Two of these parts join the swinging tailstock arm of a coil winder to its upright hinge pins, at two levels 612 mm apart. Measured from the pin's axis, the arm's 40 mm steel plate ends 40 mm away with its outer face in line with the axis, the carriage's face lies 47 mm behind, and the pin holders leave 103 mm of height at the lower level and 106 mm at the upper; each level takes two bronze bushes, 30 mm inside, 38 mm outside and 30 mm long. The arm swings outward by 90° by hand, and half of a 1,000 kg coil, 4.9 kN, hangs on it 625 mm from the pins, which puts 4.9 × 625/612 = 5.0 kN sideways on each level; yearly need is 16.

Each lug has to pass 5 kN from the arm's plate into a pin and still clear the carriage when the arm stands open. It is milled from S355 flat bar, 100 mm high, and welded to the arm.

A step fits it to the plate: it laps 65 mm over the outer face and butts against the end. So the weld does not hang on the plate's edge alone, and the step sets the lug's distance from the arm.

The 38 mm bore goes straight through, with a bush at each end. The bushes see about 5.0 kN/(2 × 30 × 30 mm²) = 2.8 MPa. Both lugs are bored in line after welding, because one pin out of line would bind the swing.

The lug stands out 30 mm from the arm's face. With the arm open, that side faces the carriage and clears it by 17 mm. The rounded nose passes it by 13 mm; square corners would leave 3 mm.

CAD program (CadQuery, mm):

```python
"""Hinge lug."""

import cadquery as cq

HINGE_LUG_H = 100

result = (
    cq.Workplane("XY")
    .polyline([(-105, -30), (32, -30), (32, 30), (-40, 30), (-40, 0), (-105, 0)])
    .close()
    .extrude(HINGE_LUG_H / 2, both=True)
    .edges("|Z")
    .edges(">X")
    .fillet(25)
    .faces(">Z")
    .workplane(origin=(0, 0, 0))
    .hole(38)
)
```
